Lower housing of a robotic hand. It covers motors and boards and carries no gripping force. Datum: middle plane y 0, x toward the thumb, z up; mm.

- Rests on the wrist at z 28. Frame feet stand on it at z 31, over M5 bolts in 8 mm sleeves at x 10 and −24, y ±34. Each bolt squeezes it with 1.1 kN.
- Meets and locates the upper cover at z 94.5.
- Sockets: 16 mm through x 44 at y ±41.5, z 65.5; 12 mm through x 38 at y ±9, z 38. The 16 mm ones have round slotted nuts 20 mm wide, the 12 mm ones 14 mm hexagons. A spanner must reach their nuts.
- Clears 22 mm motors at y ±39.5, z 95; a bulkhead 115.4 wide at x −57 to −51; a 44 mm turning flange at x 62 to 66, z 95, and beyond it the thumb's base, which reaches 23 below that axis as it turns; the two fingers' bases at x −98 to −57, y ±18 to ±61, which reach down to z 80; the frame's front end at x 29 to 53, 41 wide up to z 78 and 56 wide from z 83.5, which reaches down to z 49.5; and on its face a 22 mm pinion at y 0, z 61, out to x 60, and the pinion's bearing bridge, 36.5 wide, out to x 66 and down to z 53, with 5.5 mm screw heads at y ±14.5, z 61, out to x 69.
- Carries a board under the floor: top at z 12.6, screws at x −33 and 19, y ±22.
- Two 2.9 mm screws hold the wrist's rim at z 17, on faces 43.5 mm from x −7, 162° either side of x.
- Dry, indoors; 40 a year.

The shell must follow motors, sockets and a bulkhead with bulges and recesses that would need a costly mould. At 40 a year I sinter it from PA12 powder, open side up, with 2.5 mm walls, which thin to 1.7 mm beside the 16 mm sockets' nuts.

Only the four clamped places need accuracy. Each is a 13 mm pad, printed with stock and spot-faced to 3 mm, so the frame sits at z 31. With its 8.2 mm hole a pad keeps 80 mm², so 1.1 kN presses it with 14 MPa, which PA12 bears.

A floor opening 30 mm wide lets the leads down to the board and a box spanner in to the 12 mm sockets' nuts. The board hangs on four 7 mm posts, so the wrist comes off without unplugging the board. Two tabs beside them take the rim screws.

Along both sides of the seam the inner part of the wall stands 2 mm higher and locates the upper cover.

CAD program (build123d, mm):

```python
"""Lower shell."""

import functools
import math
from build123d import *

ROOT_Z = 118  # height of the root pins
FINGER_X, FINGER_Y = -80, 39.5
MODULE = 1.25
WHEEL_TEETH = 24
WORM_PITCH_D = 16
CENTRES = (MODULE * WHEEL_TEETH + WORM_PITCH_D) / 2
WORM_Z = ROOT_Z - CENTRES
BASE_REAR = -23
BASES = {  # centre of the round underside, top of the motor plate, then screws and dowel as y, z
    "finger": dict(round=-16.5, plate_top=0, end=(7.5, -30.5), third=None, plate=(17, -18.5), mount=((15, -11.5), (14.7, -25.5)), dowel=(17.5, -5)),
    "thumb": dict(round=-24, plate_top=-5, end=(7.5, -37), third=-39.5, plate=(18, -20), mount=((15.5, -12), (16.3, -32.5)), dowel=(17, -26.5)),
}
SPINDLE_FLANGE = 44
FRAME_TOP = 121
TONGUE_W = 35
TONGUE_TOP = 74
BULKHEAD_X = FINGER_X - BASE_REAR
BULKHEAD_T = 6
BULKHEAD_BOTTOM = 53
BULKHEAD_R = 18.2
WRIST_BOLTS = ((10, 34), (-24, 34))  # x, y
COMM_BOARD, COMM_Z, COMM_HOLES = (60, 52, 1.6), 11, (52, 44)
COMM_TOP = COMM_Z + COMM_BOARD[2]
WRIST_COLLAR = (13, 1.2)
FLOOR_PAD = 0.5
FLOOR_HOLE = 8.2
WALL, FLOOR_Z, SEAM_Z, PALM_Z, SHELF_Z, SILL_Z, PALM_EDGE_R = 2.5, 28, 94.5, 125, 76.5, 71, 3.5
PALM_FRONT, PALM_END, NOSE_X, NOSE_W = -56.8, 63.5, -73, 34.6
SHOULDER_AT, CREASE_AT, PROW_AT = (-51.5, 62.5), (54, 31), (88, 8)  # corners of the plan
CHIN_AT, LIP_AT, JAW_AT, KEEL_X, HEEL_X = (-56.5, 28.5), (-80, 37.5), (-58, 58.6), -12.5, 43.5  # corners of the facets
FACET_BLEND = 4
BULGE_Y, BULGE_R, BULGE_BOTTOM, BULGE_END, BULGE_BLEND = 53.5, 16, 52, 44, 4
SIDE_SOCKET, SCOOP_Y = (41.5, 65.5), 30.5  # y, z
PLUG_AT, BAY_X, BAY_W, BAY_TOP = (9, 38), 38, 37, 46.5  # y, z
SIDE_NOTCH_X, SIDE_NOTCH_W, SIDE_NOTCH_Y, SIDE_NOTCH_Z = -27.5, 7.5, 52, 110.5
SCALLOP_X, SCALLOP_R, SCALLOP_DEEP, SCALLOP_SLOPE, SCALLOP_BLEND = 16, 150, 3, 16, 20  # the palm face dips along each side
LIP_H, LIP_X = 2, (-48, 40)  # stepped seam
FLOOR_OPENING, NUT_ROOM = (-40, 30), (20.6, 13.5)  # from x to the plugs' wall, and width; diameter and length of the relief round a side socket's nut
DISC_X = -7
DISC_R = 49.5
RIM_SCREW_ANGLE, RIM_SCREW_Z, RIM_SCREW_SINK = 162, 17, 4
RIM_WALL, TAB_W, TAB_T, PILOT_HOLE, PILOT_DEEP = 2, 7, 8, 2.3, 7  # the rim screws keep the wrist on two tabs of the shell while its bolts go in
BASE_AT = (Align.CENTER, Align.CENTER, Align.MIN)
TOP_AT = (Align.CENTER, Align.CENTER, Align.MAX)
SIDES = (1, -1)


def mirrored(points):
    """Each point with its twin on the other side of the first coordinate."""
    return [(s * a, b) for a, b in points for s in SIDES]


def slab(x, y, z):
    """A box between two values on each axis."""
    return Solid.make_box(abs(x[1] - x[0]), abs(y[1] - y[0]), abs(z[1] - z[0]), Plane((min(x), min(y), min(z))))


def rod(d, start, way, length):
    return Solid.make_cylinder(d / 2, length, Plane(start, z_dir=way))


def side_y(x):
    """The palm's half width along its long side."""
    return SHOULDER_AT[1] + (x - SHOULDER_AT[0]) * (CREASE_AT[1] - SHOULDER_AT[1]) / (CREASE_AT[0] - SHOULDER_AT[0])


def prow_y(x):
    return CREASE_AT[1] + (x - CREASE_AT[0]) * (PROW_AT[1] - CREASE_AT[1]) / (PROW_AT[0] - CREASE_AT[0])


def plan(half, inset):
    """A symmetric outline from the corners (x, y, radius) of one half, drawn in by inset."""
    corners = [*half, *((x, -y, r) for x, y, r in reversed(half))]
    moved = []
    for a, b, c in zip(corners[-1:] + corners, corners, corners[1:] + corners[:1]):
        one, two = (Vector(q[1] - p[1], p[0] - q[0]).normalized() for p, q in ((a, b), (b, c)))
        moved.append((Vector(b[:2]) + (one + two) * (inset / (1 + one.dot(two))), b[2] + math.copysign(inset, one.cross(two).Z)))
    with BuildSketch() as outline:
        Polygon(*(p for p, _ in reversed(moved)), align=None)
        for p, r in moved:
            if r > 0.3:
                fillet(outline.vertices().sort_by_distance(p)[0], r)
    return outline.sketch


def facets(inset):
    """The planes that taper the lower shell; their normals point out."""
    chin, lip, jaw, shoulder, keel = (*CHIN_AT, FLOOR_Z), (*LIP_AT, SHELF_Z), (*JAW_AT, SHELF_Z), (*SHOULDER_AT, SHELF_Z), (KEEL_X, side_y(KEEL_X), FLOOR_Z)
    flip = lambda p: (p[0], -p[1], p[2])
    sets = [(chin, flip(chin), lip), ((HEEL_X, 0, FLOOR_Z), (HEEL_X, 1, FLOOR_Z), (PROW_AT[0], 0, SILL_Z - 0.5))]
    for three in ((chin, lip, jaw), (chin, keel, shoulder)):
        sets += [three, tuple(map(flip, three))]
    planes = []
    for a, b, c in sets:
        out = (Vector(b) - Vector(a)).cross(Vector(c) - Vector(a)).normalized()
        out = -out if out.Z > 0 else out
        planes.append(Plane(Vector(a) - out * inset, z_dir=out))
    return planes


def scallop(side, inset):
    out = Vector(SHOULDER_AT[1] - CREASE_AT[1], side * (CREASE_AT[0] - SHOULDER_AT[0])).normalized()
    slope = math.radians(SCALLOP_SLOPE)
    way, up = out * math.cos(slope) - Vector(0, 0, math.sin(slope)), out * math.sin(slope) + Vector(0, 0, math.cos(slope))
    centre = Vector(SCALLOP_X, side * side_y(SCALLOP_X), PALM_Z - SCALLOP_DEEP) + up * SCALLOP_R
    return Solid.make_cylinder(SCALLOP_R + inset, 40, Plane(centre - way * 30, up, way))


@functools.cache
def palm_body(inset):
    """The palm's outer body, or the room in it."""
    upper = plan([(PALM_FRONT, side_y(PALM_FRONT), 4.5), (*CREASE_AT, 12), (PALM_END, prow_y(PALM_END), 4.5)], inset)
    nose = plan([(NOSE_X, NOSE_W / 2, 7), (PALM_FRONT + 12, NOSE_W / 2, 0)], inset)
    jaw = plan([(*LIP_AT, 0), (*JAW_AT, 0), (PALM_FRONT + 8, JAW_AT[1], 0)], inset)
    prow = plan([(PALM_END - 6, prow_y(PALM_END - 6), 0), (*PROW_AT, 0)], inset)
    floor = Pos(0, 0, FLOOR_Z + inset)
    with BuildPart() as bulge:
        with BuildSketch(Plane.YZ.offset(SIDE_NOTCH_X)) as section:
            with Locations((0, BULGE_BOTTOM + inset)):
                Rectangle(2 * (BULGE_Y - inset), SEAM_Z + BULGE_R - BULGE_BOTTOM - 2 * inset, align=BASE_AT[1:])
            fillet(section.vertices().group_by(Axis.Y)[-1], BULGE_R - 0.5 - inset)
            fillet(section.vertices().group_by(Axis.Y)[0], 8 - inset)
        extrude(amount=BULGE_END - SIDE_NOTCH_X - inset)
        if not inset:
            fillet(bulge.edges().group_by(Axis.X)[-1], WALL)
    with BuildPart() as tongue:  # between the paired fingers
        extrude(floor * nose, amount=PALM_Z - FLOOR_Z - 2 * inset, dir=(0, 0, 1))
        if not inset:
            fillet(tongue.edges().group_by(Axis.Z)[-1].sort_by(Axis.X)[:-1], PALM_EDGE_R)
    with BuildPart() as body:
        extrude(floor * upper, amount=PALM_Z - FLOOR_Z - 2 * inset, dir=(0, 0, 1))
        add([scallop(s, inset) for s in SIDES], mode=Mode.SUBTRACT)
        if not inset:
            fillet(body.edges().filter_by(GeomType.ELLIPSE).group_by(Axis.Z)[-1], SCALLOP_BLEND)
            walls = [f for f in body.faces() if abs(f.normal_at().Z) < 0.01]
            fillet([e for f in walls for e in f.edges() if e.center().Z > SIDE_NOTCH_Z], PALM_EDGE_R)
        add(tongue.part)
        extrude(floor * jaw, amount=SHELF_Z - FLOOR_Z - 2 * inset, dir=(0, 0, 1))
        extrude(floor * prow, amount=SILL_Z - FLOOR_Z, dir=(0, 0, 1))
        for facet in facets(inset):
            split(bisect_by=facet, keep=Keep.BOTTOM)
        if not inset:  # the ridges that run up from the chin
            ridges = [(Vector(CHIN_AT[0], s * CHIN_AT[1], FLOOR_Z) + Vector(LIP_AT[0], s * LIP_AT[1], SHELF_Z)) / 2 for s in SIDES]
            fillet([body.edges().sort_by_distance(middle)[0] for middle in ridges], FACET_BLEND)
        plain = body.part
        add(bulge.part)
        if not inset:
            fillet(new_edges(plain, bulge.part, combined=body.part), BULGE_BLEND)
        with BuildSketch(Plane.YZ.offset(BAY_X - inset)):  # the bay for the two cable plugs
            with Locations((0, BAY_TOP + inset)):
                RectangleRounded(BAY_W + 2 * inset, 40, 5 + inset, align=TOP_AT[1:])
        extrude(amount=40, mode=Mode.SUBTRACT)
        with BuildSketch(Plane.YZ.offset(BULGE_END - inset)):  # scoops that clear the side plugs
            with Locations(*mirrored([(SCOOP_Y + 15, SIDE_SOCKET[1])])):
                RectangleRounded(30 + 2 * inset, 22 + 2 * inset, 3 + inset)
        extrude(amount=20, mode=Mode.SUBTRACT)
        with BuildSketch(Plane.XY.offset(SIDE_NOTCH_Z - inset)):
            with Locations(*[(SIDE_NOTCH_X, s * (SIDE_NOTCH_Y + 8)) for s in SIDES]):
                RectangleRounded(SIDE_NOTCH_W + 2 * inset, 16 + 2 * inset, 1.5 + inset)
        extrude(amount=30, mode=Mode.SUBTRACT)
    return body.part


@functools.cache
def palm_shell():
    """The hollow palm with its openings for the three finger modules."""
    with BuildPart() as shell:
        add(palm_body(0))
        add(palm_body(WALL), mode=Mode.SUBTRACT)
        with BuildSketch(Plane.YZ.offset(BULKHEAD_X - 0.3)):
            add(bulkhead_outline(0.3))
        extrude(amount=BULKHEAD_T + 0.6, mode=Mode.SUBTRACT)
        with BuildSketch(Plane.YZ.offset(PALM_END - WALL - 0.5)):  # round the thumb's spindle
            with Locations((0, WORM_Z)):
                Circle(SPINDLE_FLANGE / 2 + 0.5)
                Rectangle(SPINDLE_FLANGE + 1, WORM_Z - SILL_Z, align=TOP_AT[1:])
        extrude(amount=30, mode=Mode.SUBTRACT)
        with BuildSketch(Plane.XZ):  # the sill under the thumb
            with Locations((PALM_END - 1, SILL_Z)):
                RectangleRounded(40, SEAM_Z - SILL_Z + 6, 5, align=(Align.MIN, Align.MIN))
            with Locations((PALM_END, SEAM_Z)):
                Rectangle(100, 20, align=BASE_AT[1:], mode=Mode.SUBTRACT)
        extrude(amount=30, both=True, mode=Mode.SUBTRACT)
    return shell.part


def seam_step(inset, height):
    """The body within this inset, hollow filled, from 1 mm below the seam to a height above it."""
    return palm_body(inset) & slab(LIP_X if inset > WALL / 2 else (LIP_X[0] - 0.3, LIP_X[1] + 0.3), (-70, 70), (SEAM_Z - 1, SEAM_Z + height))


WRIST_HOLES = [(x, s * y) for x, y in WRIST_BOLTS for s in SIDES]


def rim_tabs(play=0):
    half = TAB_W / 2 + play
    return [place * slab((-half, half), (-half, FLOOR_Z + 1 - RIM_SCREW_Z), (-RIM_WALL - TAB_T, -RIM_WALL)) for place in RIM_SCREWS]


COMM_SCREWS = [(DISC_X + i * COMM_HOLES[0] / 2, j * COMM_HOLES[1] / 2) for i in SIDES for j in SIDES]
RIM_SCREWS = [Pos(DISC_X, 0, RIM_SCREW_Z) * Rot(0, 0, s * RIM_SCREW_ANGLE) * Location(Plane.YZ.offset(DISC_R - RIM_SCREW_SINK)) for s in SIDES]


def bulkhead_outline(grow=0):
    """In y and z: two ears that hide behind the finger bases, and a tongue between the frame's side plates."""
    low, half = ROOT_Z + BASES["finger"]["round"] - BULKHEAD_R, TONGUE_W / 2 + grow
    with BuildSketch() as outline:
        with Locations((0, low - grow)):
            Rectangle(2 * (FINGER_Y + BULKHEAD_R + grow), FRAME_TOP + 2 * grow - low, align=BASE_AT[1:])
        fillet(outline.vertices().group_by(Axis.Y)[0], 12 + grow)
        with Locations((0, BULKHEAD_BOTTOM - grow)):
            Rectangle(2 * half, WORM_Z - BULKHEAD_BOTTOM, align=BASE_AT[1:])
        fillet([v for v in outline.vertices() if abs(abs(v.X) - half) < 0.01 and v.Y > TONGUE_TOP], 5.5)
        fillet(outline.vertices().group_by(Axis.Y)[-1], 3 + grow)
    return outline.sketch


with BuildPart() as shell:
    add(palm_shell() & slab((-100, 100), (-70, 70), (FLOOR_Z - 1, SEAM_Z)))
    add(seam_step(WALL / 2 + 0.1, LIP_H) - palm_body(WALL))
    add([rod(16.2, (BULGE_END, y, z), (-1, 0, 0), WALL) for y, z in mirrored([SIDE_SOCKET])], mode=Mode.SUBTRACT)  # GX16
    add([rod(12.2, (BAY_X, y, z), (-1, 0, 0), WALL) for y, z in mirrored([PLUG_AT])], mode=Mode.SUBTRACT)  # GX12
    add([rod(NUT_ROOM[0], (BULGE_END - WALL, y, z), (-1, 0, 0), NUT_ROOM[1]) for y, z in mirrored([SIDE_SOCKET])], mode=Mode.SUBTRACT)
    add([rod(WRIST_COLLAR[0], (x, y, FLOOR_Z), (0, 0, 1), WALL + FLOOR_PAD) for x, y in WRIST_HOLES])
    with BuildSketch(Plane.XY.offset(FLOOR_Z)):
        with Locations(*WRIST_HOLES):
            Circle(FLOOR_HOLE / 2)
        with Locations((FLOOR_OPENING[0], 0)):  # the leads' way into the wrist, and a box spanner's to the two sockets' nuts
            RectangleRounded(BAY_X - WALL - FLOOR_OPENING[0], FLOOR_OPENING[1], 1, align=(Align.MIN, Align.CENTER))
    extrude(amount=WALL + FLOOR_PAD, mode=Mode.SUBTRACT)
    add(rim_tabs() + [rod(7, (x, y, COMM_TOP), (0, 0, 1), FLOOR_Z - COMM_TOP) for x, y in COMM_SCREWS])  # the board hangs on four posts, so that the wrist comes off and the board stays wired
    add([place * rod(PILOT_HOLE, (0, 0, -RIM_WALL), (0, 0, -1), PILOT_DEEP) for place in RIM_SCREWS], mode=Mode.SUBTRACT)
    add([rod(PILOT_HOLE, (x, y, COMM_TOP), (0, 0, 1), PILOT_DEEP) for x, y in COMM_SCREWS], mode=Mode.SUBTRACT)

result = shell.part
```
